- Guide rod in a linkage that brings cables and hoses to a fast carriage. A mast under the carriage slides along the rod on an air bush, while the linkage follows the carriage crosswise.
- Positions are from the rod's middle, along its axis.
- Held at both ends in the eyes of a link: bore 20 mm, each eye 20 mm wide, centred at -225 and +225 mm. An M4 set screw in the middle of each eye presses on the rod and keeps it from sliding or turning.
- Air bush: porous, bore 20 mm, 50 mm long, with a film of 10 µm all round. Its middle travels from -180 to +180 mm, and it also turns on the rod.
- All that the carriage drags crosswise, this rod included, should stay under 3 kg.
- Side load from the bush: 3 kg x 26 m/s² = 80 N, worst at mid span.
- The bush may run dry for a moment if air is lost. Clean room: no rust, no oil.
- 12 a year.

Weight decides the form: the carriage has to accelerate this rod at 26 m/s². A solid bar of 20 mm would weigh about 1.2 kg, much of the 3 kg allowed. A tube with a 17 mm bore weighs 0.32 kg and keeps nearly half the bar's stiffness.

That is stiff enough. With 80 N at mid span the stress is 80 x 450 / 4 / 373 = 24 MPa. Over the bush's 50 mm the rod bows by 9,000 x 50² / (8 x 195,000 x 3,720) = 0.004 mm, less than the 10 µm film.

The outside is 19.98 mm, which leaves that film in the 20 mm bush and lets the rod slide into the link's eyes. The length is 470 mm, flush with the eyes' outer faces.

Stainless 304 needs no coat that would upset the fit. The tube is faced and given 1 mm chamfers, then ground centreless over its whole length.

The part in FreeCAD (millimetres):

```python
"""Slide rod."""

import FreeCAD as App
import Part
from FreeCAD import Vector

AIR_GAP = 0.01
SLIDE_ROD_D = 20
SLIDE_ROD_BORE = 17
SLIDE_ROD_L = 470


def span(size, middle=0):
    return middle - size / 2, middle + size / 2


def boss(d, ends):
    return Part.makeCylinder(d / 2, ends[1] - ends[0], Vector(ends[0], 0, 0), Vector(1, 0, 0))


def end_edges(part):
    """The round edges at both ends of a piece that lies along the X axis."""
    box = part.BoundBox
    circles = [e for e in part.Edges if isinstance(e.Curve, Part.Circle)]
    return [e for e in circles if min(abs(e.CenterOfMass.x - x) for x in (box.XMin, box.XMax)) < 0.01]


def plain_rod(d, ends):
    rod = boss(d - 2 * AIR_GAP, ends)
    return rod.makeChamfer(1, end_edges(rod))


part = plain_rod(SLIDE_ROD_D, span(SLIDE_ROD_L))
part = part.cut(boss(SLIDE_ROD_BORE, span(SLIDE_ROD_L)))

result = part
Part.show(result)
```
